This flush wall panel of an air shower carries six air nozzles and closes the clean-air plenum behind them, at 375 Pa above the chamber. Measured from the panel's centre, the bay's side walls are at ±360 mm and the neighbouring panels' joint lines at ±634 mm in height. The seat has M5 threads at ±344 mm across, at heights of 0, ±290 and ±580 mm, under foam. Nozzle bodies, 145.3 mm across at the bend under their flanges, pass through from the front at ±210 mm, at heights of -449, -74 and 301 mm, and their 160 mm flanges are tacked to the front face. Separate stiffeners are welded behind. It is wiped with isopropanol, and one fitter lifts it out to change a filter; 600 are needed a year.

The panel has to look flat, seal on foam and come off for filter changes. I cut it from 1.2 mm stainless 304 by laser, with no folds, because the stiffeners behind take the bending. Alcohol and damp would attack paint at the cut edges.

At 718 x 1,266 mm it leaves 1 mm to every boundary, so it drops in without rubbing. The nozzle holes are 146 mm: about 0.3 mm of play round the bend, so each nozzle centres itself, and 7 mm of sheet under the flange to tack to. Ten 5.5 mm holes match the M5 threads and lie 15 mm in from the edge. The air pushes with 375 Pa × 0.91 m² = 340 N, or 34 N a screw, so squeezing the foam decides the screw load, not the air. The corners have a 2 mm radius. Bare, the sheet weighs 0.81 m² × 1.2 mm × 7.9 = 7.7 kg. The stiffeners add about 2.7 kg and the six nozzles about 2.2 kg, so the fitter lifts about 12.6 kg, which one person can handle.

The part in build123d (millimetres):

```python
"""Nozzle panel."""

from functools import reduce
from itertools import product as combinations
from operator import mul
from build123d import *

PANEL_T = 1.2
CLEAR = {3: 3.4, 4: 4.5, 5: 5.5, 6: 6.6, 10: 11}  # clearance holes
BAY = 360
PANEL_GAP = 1
LOW_SEAM, HIGH_SEAM = 567, 1835
PANEL_W = 2 * (BAY - PANEL_GAP)
NOZZLE_PANEL = (LOW_SEAM + PANEL_GAP, HIGH_SEAM - PANEL_GAP)
PANEL_SCREW_Y = 344
NOZZLE_SCREWS = [(s * PANEL_SCREW_Y, 621 + 290 * k) for s in (-1, 1) for k in range(5)]
NOZZLE_AT = [(y, 752 + 375 * k) for y in (-210, 210) for k in range(3)]
NOZZLE_HOLE = 146


def spots(points, z=0):
    return [Pos(x, y, z) for x, y in points]


def places(*levels):
    """Every chain of one location from each level; a level is a location or a list of them."""
    return [reduce(mul, chain) for chain in combinations(*(v if isinstance(v, list) else [v] for v in levels))]


SAME = Pos()
CUT = Mode.SUBTRACT


def holes(frame, points, d, depth=4):
    """Round holes at points of a frame, reaching depth to either side of it."""
    with Locations(*places(frame, spots(points))):
        Cylinder(d / 2, 2 * depth, mode=CUT)


def flat(size, t, radius, points=(), d=0):
    """A flat plate with round corners and like holes."""
    with BuildPart() as plate:
        with BuildSketch():
            RectangleRounded(*size, radius)
        extrude(amount=t)
        if points:
            holes(SAME, points, d, t)
    return plate.part


def middle(span):
    return sum(span) / 2


def on_panel(span, points):
    return [(y, z - middle(span)) for y, z, *_ in points]


def panel(span, screws=()):
    return flat((PANEL_W, span[1] - span[0]), PANEL_T, 2, on_panel(span, screws), CLEAR[5])


with BuildPart() as sheet:
    add(panel(NOZZLE_PANEL, NOZZLE_SCREWS))
    holes(SAME, on_panel(NOZZLE_PANEL, NOZZLE_AT), NOZZLE_HOLE)

result = sheet.part
```
